Inside a breaker's coil an iron bar, 5 thick, swings 6° clockwise about the datum and must be stopped by this fixed pole, which also carries the magnetic flux. The coil's axis is parallel to y at x = 0.25; its bore is 8, and on the pole's side its last turn ends at y = 13.3. The flux returns through a flat steel yoke whose face is at x = 7, from y = −3 to 18.7, and the pole has to be brazed to it. When closed, the bar's back lies at x = −1.2 near y = 13 and it needs 2 mm of iron there; its front will be cut to match the pole. The pull should keep its direction at short-circuit currents, when the iron saturates. The yearly number is 2,000,000.

A flat gap outside the coil would lose its pull once the iron saturates, so the pole reaches into the bore and the gap slants there. Its face runs from (3.1, 9) to (0.8, 12.8), then straight to y = 18.3. At 0.8 it leaves the bar its 2 mm.

The tip's radius of 0.8 takes its sharp corner back from y = 9 to about 11.1, so it stands about 2.2 inside the coil, and about 1.3 of the slant stays flat. At 5 thick, its corners at x = 3.1 clear the 8 mm bore by about 0.2. The shoulder at y = 13.8 passes behind the last turn and leads to the yoke, where a face about 4.5 × 5 takes the braze.

It is a small, thick piece with one profile, which suits pressing from iron powder on a single level and sintering; no iron is cut to waste. Corners have radii of 0.3 to 1. A thin copper coat helps the braze.

The model, in CadQuery:

```python
"""Pole. Brazed to the yoke; it reaches into the coil's far end and stops the armature."""

import cadquery as cq

ARMATURE = (-38, -20.3)
ARMATURE_T = 5
POLE_FACE = [(3.1, 9), (0.8, 12.8), (0.8, 18.3)]  # tip, knee and end: the working gap slants into the coil
POLE_SHOULDER = 13.8  # clears the coil's last turn
YOKE_T = 1.2
YOKE_X = -30.4

(tip, knee, end), seat = POLE_FACE, YOKE_X - YOKE_T / 2 - ARMATURE[0]

# the third number is the corner's radius
corners = [
    (*tip, 0.8),
    (tip[0], POLE_SHOULDER, 0.5),
    (seat, POLE_SHOULDER, 0.3),
    (seat, end[1], 0.3),
    (*end, 0.3),
    (*knee, 1),
]

result = cq.Workplane("XY").polyline([c[:2] for c in corners]).close().extrude(ARMATURE_T / 2, both=True)
for x, y, radius in corners:
    result = result.edges("|Z").edges(cq.selectors.NearestToPointSelector((x, y, 0))).fillet(radius)
```
